Propellers on a harbour boat run in ducts under the hull, ahead and astern, so both ends of each duct need guarding. Forty guards a year.
- Duct: 98 mm outside diameter. A streamlined hub, 41 mm across, sticks out through the middle of each end.
- Above it is a flat plate, 70 mm wide, its underside 53 mm above the shaft. Two stainless M4 screws, 26 mm either side of the shaft, stand 25 to 26 mm beyond each end of the duct.
- At the front a 6.3 mm cable rises from the top of the hub, 15 mm ahead of the duct. The guard is fitted with the cable in place.
- The ground is 54 mm below the shaft.
- A 12 mm test finger must not get in, yet water must.
- Always submerged, in salt water too.

The guard is held by stainless screws under water, so it is made of the same metal: 316 sheet, 1.5 mm thick, laser cut, bent once and passivated. One part fits both ends when turned round.

A disc of 45 mm radius covers the duct's mouth and stays 9 mm off the ground. Its 44 mm eye lets the 41 mm hub through. Between eye and rim are two rings of slots, each 8 mm wide, parted by six spokes of 2.5 mm and by bands 2 to 3 mm wide, to keep the water's way open.

An 8 mm slit runs from the eye up through the tab, so the guard slides on past the 6.3 mm cable. Where the slit crosses a ring the opening grows to 11.4 mm. That stops the finger's 12 mm body, but its tapered tip goes in a little way, so this has to be tested.

The top bends over into a tab that lies under the plate, with two 4.5 mm holes for its screws.

The model, in build123d:

```python
"""Intake guard. A grille for either end of the nozzle, which draws from astern when it reverses, with a tab under the mount; y from its front face, z from the shaft."""

from build123d import *

UPWARD = (Align.CENTER, Align.CENTER, Align.MIN)
CLEAR = {2.5: 2.9, 3: 3.4, 4: 4.5, 5: 5.5, 6: 6.6}
SHEET_T, SHEET_R = 1.5, 1.5
PAD_H = 53
MOUNT, MOUNT_Y, MOUNT_CORNER = (70, 118, 6), 360, 9
MOUNT_SCREWS = [(x, y) for y in (312, 408) for x in (-26, 26)]
GUARD_Y, GUARD_R, GUARD_EYE, GUARD_RINGS, GUARD_SLIT = 333, 45, 22, ((34, 42), (24, 32)), 8


def block(x, y, z, mode=Mode.ADD):
    """A box between two values on each axis."""
    with Locations((sum(x) / 2, sum(y) / 2, sum(z) / 2)):
        Box(abs(x[1] - x[0]), abs(y[1] - y[0]), abs(z[1] - z[0]), mode=mode)


def pegs(places, d, z0, z1, mode=Mode.ADD, plane=Plane.XY):
    """Round bosses, or holes, square to the plane, from z0 to z1."""
    with Locations(*[plane * Pos(u, v, min(z0, z1)) for u, v in places]):
        Cylinder(d / 2, abs(z1 - z0), align=UPWARD, mode=mode)


def holes(places, d, z0, z1, plane=Plane.XY):
    pegs(places, d, z0, z1, Mode.SUBTRACT, plane)


def bent(plane, path, t, r):
    """The section of a strip of thickness t whose middle follows the path, with an inside radius r at each bend."""
    points = [Vector(*p) for p in path]
    ways = [(b - a).normalized() for a, b in zip(points, points[1:])]
    normals = [Vector(-w.Y, w.X) for w in ways]
    mitres = [normals[0], *((a + b) / (1 + a.dot(b)) for a, b in zip(normals, normals[1:])), normals[-1]]
    faces = {s: [p + m * (s * t / 2) for p, m in zip(points, mitres)] for s in (1, -1)}
    with BuildSketch() as section:
        Polygon(*faces[-1], *faces[1][::-1], align=None)
        for k in range(1, len(points) - 1):
            inside = 1 if ways[k - 1].cross(ways[k]).Z > 0 else -1
            fillet(section.vertices().sort_by_distance(faces[inside][k])[0], r)
            fillet(section.vertices().sort_by_distance(faces[-inside][k])[0], r + t)
    return plane * section.sketch


ACROSS = Plane.YZ  # its points are (y, z), and it faces port
ASTERN = Plane.XZ  # its points are (x, z), and it faces forward

mid, tab = SHEET_T / 2, MOUNT_Y - MOUNT[1] / 2 - GUARD_Y
with BuildPart() as guard:
    extrude(bent(ACROSS, [(mid, 30), (mid, PAD_H - mid), (tab, PAD_H - mid)], SHEET_T, SHEET_R), amount=MOUNT[0] / 2, both=True)
    fillet(guard.edges().filter_by(Axis.Z).group_by(Axis.Y)[0], MOUNT_CORNER)
    holes([(0, 0)], 2 * GUARD_R, 1, -SHEET_T - 1, ASTERN)
    pegs([(0, 0)], 2 * GUARD_R, 0, -SHEET_T, plane=ASTERN)
    with BuildSketch(ASTERN.offset(1)):
        for inner, outer in GUARD_RINGS:
            Circle(outer)
            Circle(inner, mode=Mode.SUBTRACT)
        with PolarLocations(35, 6):
            Rectangle(30, 2.5, mode=Mode.SUBTRACT)
        Circle(GUARD_EYE)
    extrude(amount=-SHEET_T - 2, mode=Mode.SUBTRACT)
    block((-GUARD_SLIT / 2, GUARD_SLIT / 2), (tab - 1, SHEET_T + 1), (0, PAD_H + 1), Mode.SUBTRACT)  # it slides on past the thruster's cable
    holes([(x, y - GUARD_Y) for x, y in MOUNT_SCREWS[:2]], CLEAR[4], PAD_H - SHEET_T, PAD_H)

result = guard.part
```
